This plate carries the right end of a combat robot's spinner. Places are u/v: mm forward and up from the floor under the rear axle.

- Fixed shaft, 22 mm, 319/105: outside head 25.8 × 4, 22.3 across flats, must not turn; under it a neck, 21.4 × 1.5. Inside, a 40 × 3 washer, sunk 1.5. Belt pull up to 640 N.
- Teeth sweep 100 mm radius. They must not touch the floor, either way up; inverted, the robot also rests on 88.9 mm rear wheels.
- Rear plate, 12.7 thick, flush: its outer 7.2 overlaps you 17 behind a 128° seam through 198.9/72.9, up to 177.3/100.4. M6 at 176.1/88.1, 190.3/70, 203.2/53.4, 216.7/38.6; 6 mm dowels at 183.2/79, 220.8/28.5.
- Bulkhead: M5, 188.7/96, 249.6/18.
- Floor sheet, 1.5 thick: its top at v 9.5, its front edge at u 250.
- Fork bracket: M5, u 334, v 22.5/39.75/57.
- Axle: M6, 8 mm shoulder sunk 1.7, 279.3/31.75.
- Armour strip, 32 × 4, top from 205.1/105.7 up 10.3°; M4 8 from its edges.

One yearly.

The shaft must be held without turning and the teeth kept off the floor in both attitudes. Those two needs shape the plate.

It is 7075-T6, 12.7 mm thick, laser-cut and milled on both faces. The shaft's head sits in a 4 mm recess with two flats. Between that and the washer's seat, 7.2 mm of bore remains. The shaft's neck takes 1.5 mm of that and 5.7 mm bears, so the belt's 640 N gives 640/(22 × 5.7) = 5.1 MPa.

The lower edge comes down to 3 mm under the shaft, while the teeth pass at 5 mm, so the plate touches first. An ear rises to 202 mm. Resting on ear and rear wheel, the inverted robot keeps its teeth about 3.8 mm up.

Behind the seam only the inner 5.5 mm remains, as a tongue under the rear plate. A window, an ear pocket and a 9.5 mm deep inner pocket take out weight between the fastenings.

CAD program (build123d, mm):

```python
"""Right upright."""

import math
from build123d import *

RIGHT = -1
BASE = (Align.CENTER, Align.CENTER, Align.MIN)
PITCH = {3: 0.5, 4: 0.7, 5: 0.8, 6: 1.0, 8: 1.25}
TAP_DRILL = {3: 2.5, 4: 3.3, 5: 4.2, 6: 5.0, 8: 6.8}
CLEARANCE = {3: 3.4, 4: 4.5, 5: 5.5, 6: 6.6}
SINK = 2.24  # ISO 10642 head, in diameters
LEAD_IN = 0.4
PLATE = 12.7
FRONT_D = 63.5
FRONT_AXLE = (279.3, FRONT_D / 2)
MOTOR = (176, 55)
SPINNER = (319, 105)
BELLY, SKID = 9.5, 5.5
NOSE_SKID = 3  # under the shaft the uprights reach lower, and meet the floor 2 before the teeth would
DECK_V, DECK_ANGLE = 71, 10.3
SLANT_ANGLE = 128


def polar(radius, angle, centre=(0, 0)):
    return (centre[0] + radius * math.cos(math.radians(angle)), centre[1] + radius * math.sin(math.radians(angle)))


def deck(along, above=0):
    return polar(above, DECK_ANGLE + 90, polar(along, DECK_ANGLE, (0, DECK_V)))


def deck_at(u, above=0):
    return (u, DECK_V + u * math.tan(math.radians(DECK_ANGLE)) + above / math.cos(math.radians(DECK_ANGLE)))


def slant(up, ahead):
    return polar(ahead, SLANT_ANGLE - 90, polar(up, SLANT_ANGLE, MOTOR))


def crossing(a, b, c, d):
    """Where the line through a and b meets the line through c and d."""
    t = ((c[0] - a[0]) * (d[1] - c[1]) - (c[1] - a[1]) * (d[0] - c[0])) / ((b[0] - a[0]) * (d[1] - c[1]) - (b[1] - a[1]) * (d[0] - c[0]))
    return (a[0] + t * (b[0] - a[0]), a[1] + t * (b[1] - a[1]))


def slant_at(v, ahead):
    return crossing(slant(0, ahead), slant(1, ahead), (0, v), (1, v))


def slant_on_deck(ahead, above=0):
    return crossing(slant(0, ahead), slant(1, ahead), deck(0, above), deck(1, above))


PAD_H = 4.8
FRONT_PAD = (171, 249)
POCKET_CORNER = 4.5
PLAIN_DEPTH = 9.5
INNER_POCKET = [(290, 13), (318, 13), (318, 81), (290, 81), (290, 67), (272, 67), (272, 55), (252, 55), (252, 43), (290, 43)]  # in the uprights' inner faces
SEAM = 29
LAP_EDGE = 12
LAP_TOP = 35
LAP_CORNER = 6.5
LAP_T = 5.5
LAP_SCREWS = [slant(up, 20.5) for up in (26, 3, -18)]
LAP_DOWELS = [slant(14.5, 20.5), slant(-48.5, 19)]
DOWEL_SEAT = 5.98
TENSIONER_STUD = slant(-38, 22)  # its screw is the fourth of the lap
NOSE_U, NOSE_KNEE, NOSE_CORNER = 351, (114, 30), 11
EAR_ROOT, EAR_ROOT_R, EAR_APEX = 282.5, 12, (268.7, 234)
EAR_R = 10.8
EAR_HOLE, LOBE_HOLE, EYE_D = (287, 184.5), (260, 64), 8.5
EAR_POCKET, EAR_POCKET_DEPTH, EAR_POCKET_CORNER, EAR_POCKET_FILLET = [(291.5, 178), (295.5, 128), (317, 136)], 5, 3.2, 2
UPRIGHT_WINDOW = [(214.5, 93.5, 5), (217, 67, 40), (230, 42, 12), (246, 34, 2), (246, 82, 14), (275, 73.5, 2), (286, 106.5, 9)]
SPARE_HOLES, SPARE_D = [polar(25, a, SPINNER) for a in (79, 161, 207, 333)], 4
BULKHEAD_BACK, BULKHEAD_T = 30.5, 9.5
BULKHEAD_SCREWS = (24.5, -74.5)
FLOOR_FRONT = 250
STRIP_T = 4
STRIP_DROP = 2.5
SLOT_PLAY = 0.1
FRONT_SUPPORT = (208, 32, [(213, 83), (230, 83)])
SUPPORT_EDGE = 8
CLEVIS_SCREWS = [(334, 39.75 + k * 17.25) for k in (-1, 0, 1)]
AXLE_D = 8
AXLE_SINK = 1.7
ROD_PCD = 62
LOCK_D = 8
LOCK_AT = polar(ROD_PCD / 2, 145, SPINNER)
SHAFT_HEAD = 26
SHAFT_FLATS = 22.6
SHAFT_HEAD_L = 4
SHAFT_D = 22
CAP_SEAT_D, CAP_SINK = 33, 0.6  # for the left upright, not cut here; this one's seat for the shaft's head is cut to size, 8.7 from the inner face, so that the spinner keeps its float whatever the plate's thickness
THRUST_D = 40
THRUST_SINK = 1.5


def rounded(corners):
    """A polygon whose corners are (x, y) or (x, y, radius)."""
    with BuildSketch() as shape:
        Polygon(*[corner[:2] for corner in corners], align=None)
        for corner in corners:
            if len(corner) > 2:
                fillet(shape.vertices().sort_by_distance((*corner[:2], 0))[0], corner[2])
    return shape.sketch


def bore(at, along, d, depth):
    with Locations(Plane(at, z_dir=along)):
        Cylinder(d / 2, depth, align=BASE, mode=Mode.SUBTRACT)


def sink(at, along, d, angle=90):
    """A countersink, d across at the face."""
    with Locations(Plane(at, z_dir=along)):
        Cone(d / 2, 0, d / 2 / math.tan(math.radians(angle / 2)), align=BASE, mode=Mode.SUBTRACT)


def tapped(at, along, size, depth):
    """A blind thread, and the tap drill's hole that runs three pitches on."""
    bore(at, along, size, depth)
    bore(at, along, TAP_DRILL[size], depth + 3 * PITCH[size])


def through(places, d):
    for x, y in places:
        bore((x, y, -30), (0, 0, 1), d, 130)


def seat(at, along, d, depth):
    """A bore with a lead-in."""
    bore(at, along, d, depth)
    sink(at, along, d + 2 * LEAD_IN) if depth > d / 2 + LEAD_IN else lead_in(at, along, d)


def lead_in(at, along, d):
    with Locations(Plane(at, z_dir=along)):
        Cone(d / 2 + LEAD_IN, d / 2, LEAD_IN, align=BASE, mode=Mode.SUBTRACT)


def pocket(outline, top, depth, radius):
    """A pocket with a filleted floor, as a solid to take away."""
    with BuildPart() as room:
        extrude(outline.moved(Pos(0, 0, top - depth)), depth, dir=(0, 0, 1))
        fillet(room.edges().group_by(Axis.Z)[0], radius)
    return room.part


DECK_DOWN = (*polar(1, DECK_ANGLE - 90), 0)


def support_screws(support):
    """Where the two sunk screws of an upper support enter the pad."""
    start, width, _ = support
    return [deck(start + width / 2 + k * (width / 2 - SUPPORT_EDGE), PAD_H) for k in (-1, 1)]


def support_slot(support):
    start, width, _ = support
    with BuildSketch() as slot:
        with Locations(deck(start + width / 2, -STRIP_DROP - STRIP_T / 2)):
            SlotCenterToCenter(width, STRIP_T + 2 * SLOT_PLAY, rotation=DECK_ANGLE)
    return slot.sketch


SUPPORT_THREAD = 22


def support_seat(support):
    """The slot for an upper support's end, and the two screw holes that cross it."""
    extrude(support_slot(support), PLATE, mode=Mode.SUBTRACT)
    for u, v in support_screws(support):
        tapped((u, v, PLATE / 2), DECK_DOWN, 4, SUPPORT_THREAD)
        bore((u, v, PLATE / 2), DECK_DOWN, CLEARANCE[4], PAD_H + STRIP_DROP + 1)
        sink((u, v, PLATE / 2), DECK_DOWN, SINK * 4)


def plain_pocket(corners):
    return rounded([(*corner, POCKET_CORNER) for corner in corners])


def upright_blank():
    with BuildSketch() as blank:
        add(rounded([
            slant_at(BELLY, LAP_EDGE), (FLOOR_FRONT + 3, BELLY), (FLOOR_FRONT + 7, SKID), (SPINNER[0], NOSE_SKID), (NOSE_U, NOSE_SKID, NOSE_CORNER),
            (NOSE_U, *NOSE_KNEE), (*EAR_APEX, EAR_R), (*deck_at(EAR_ROOT), EAR_ROOT_R),
            deck(FRONT_PAD[1]), deck(FRONT_PAD[1], PAD_H), slant_on_deck(SEAM, PAD_H), slant(LAP_TOP, SEAM), (*slant(LAP_TOP, LAP_EDGE), LAP_CORNER)]))
        add(rounded(UPRIGHT_WINDOW), mode=Mode.SUBTRACT)
    return blank.sketch


def lap_step(beyond=0):
    """The part of the upright's thickness that the rail takes."""
    top = LAP_TOP + 1 + beyond
    return rounded([slant_at(BELLY - 1 - beyond, LAP_EDGE - 1 - beyond), slant_at(BELLY - 1 - beyond, SEAM), slant(top, SEAM), slant(top, LAP_EDGE - 1 - beyond)])


def ear_pocket():
    return rounded([(*corner, EAR_POCKET_CORNER) for corner in EAR_POCKET])


def shaft_key():
    """The right upright's recess, which holds the shaft's head by its two flats."""
    with BuildSketch() as recess:
        with Locations(SPINNER):
            Circle(SHAFT_HEAD / 2)
            Rectangle(SHAFT_FLATS, 2 * SHAFT_HEAD, mode=Mode.INTERSECT)
        fillet(recess.vertices(), 3.2)
    return recess.sketch


BULKHEAD_HOLES = [slant(up, BULKHEAD_BACK + BULKHEAD_T / 2) for up in BULKHEAD_SCREWS]
side = RIGHT

with BuildPart() as part:
    extrude(upright_blank(), PLATE)
    extrude(lap_step().moved(Pos(0, 0, LAP_T)), PLATE, mode=Mode.SUBTRACT)
    add(pocket(ear_pocket(), PLATE, EAR_POCKET_DEPTH, EAR_POCKET_FILLET), mode=Mode.SUBTRACT)
    extrude(plain_pocket(INNER_POCKET), PLAIN_DEPTH, mode=Mode.SUBTRACT)
    through([*LAP_SCREWS, TENSIONER_STUD], CLEARANCE[6])
    through(LAP_DOWELS, DOWEL_SEAT)
    for dowel in LAP_DOWELS:
        lead_in((*dowel, 0), (0, 0, 1), DOWEL_SEAT)
    through([*BULKHEAD_HOLES, *CLEVIS_SCREWS], CLEARANCE[5])
    through([FRONT_AXLE], 6)
    through(SPARE_HOLES, SPARE_D)
    through([EAR_HOLE, LOBE_HOLE], EYE_D)
    seat((*FRONT_AXLE, PLATE), (0, 0, -1), AXLE_D, AXLE_SINK)
    through([SPINNER], SHAFT_D)
    seat((*SPINNER, 0), (0, 0, 1), THRUST_D, THRUST_SINK)
    if side == RIGHT:
        extrude(shaft_key().moved(Pos(0, 0, PLATE)), -SHAFT_HEAD_L, mode=Mode.SUBTRACT)
        chamfer(part.faces().sort_by(Axis.Z)[-1].inner_wires().sort_by_distance((*SPINNER, PLATE))[0].edges(), LEAD_IN)
    else:
        lead_in((*SPINNER, THRUST_SINK), (0, 0, 1), SHAFT_D)
        bore((*SPINNER, PLATE), (0, 0, -1), CAP_SEAT_D, CAP_SINK)
        through([LOCK_AT], LOCK_D)
    support_seat(FRONT_SUPPORT)

result = part.part
```
